A trailing squeegee on a floor scrubber must roll 3° to each side to follow the floor, and this pin is its axle. Zero is the rear face of the bearing, with the axis level and lengthwise. Forward of zero the pin runs in two plastic bushes of 30 mm bore, 84 mm long overall, and has to be retained at the far end. Behind zero it carries a flat plate whose underside lies 25 mm above the axis and starts 1 mm back. Two fixed ribs, 50 mm apart, reach 18 mm behind zero. The worst load is 800 N on the blade, 133 mm behind zero, in dirty water. Sixty a year.

I turn it in one piece from stainless 304, with three diameters that each answer a neighbour.

The journal is 29.85 mm across, which leaves play in the bushes once they are pressed in. It is 84.2 mm long, so a washer and an M12 screw in its end retain the bushes without pinching them. At its root it carries 800 N × 133 mm = 106 Nm, or 41 MPa.

The rear shank is 50 mm across, so its top just meets the plate's underside, and its 55 mm length gives the weld something to hold. At that diameter it would rub on the ribs. Between the two there is therefore a 44 mm neck, 22 mm long, which clears each rib by 3 mm and runs 4 mm past their ends. Its front face is also the shoulder that the rear bush runs against.

The part in CadQuery (millimetres):

```python
"""Roll pin. Its axis is drawn along z: z = 0 is the rear face of the bearing, and +z points forward."""

import cadquery as cq

SWING_HUB = (100, 180)
SWING_PIN_D = 30
SWING_HUB_D = 50
SWING_PLAY = 0.15
ROLL_SHANK = (44, 22, 55)

(collar, neck, shank), d, end = ROLL_SHANK, SWING_PIN_D - SWING_PLAY, SWING_HUB[1] - SWING_HUB[0] + 4.2

pin = (
    cq.Workplane("XY", origin=(0, 0, -neck - shank))
    .circle(SWING_HUB_D / 2)
    .extrude(shank)
    .edges("%CIRCLE")
    .chamfer(1)
)
pin = pin.faces(">Z").workplane().circle(collar / 2).extrude(neck).faces(">Z").edges().chamfer(0.5)
pin = pin.faces(">Z").workplane().circle(d / 2).extrude(end).faces(">Z").edges().chamfer(0.8)
pin = pin.faces(">Z").workplane().hole(12, 26)

result = pin
```
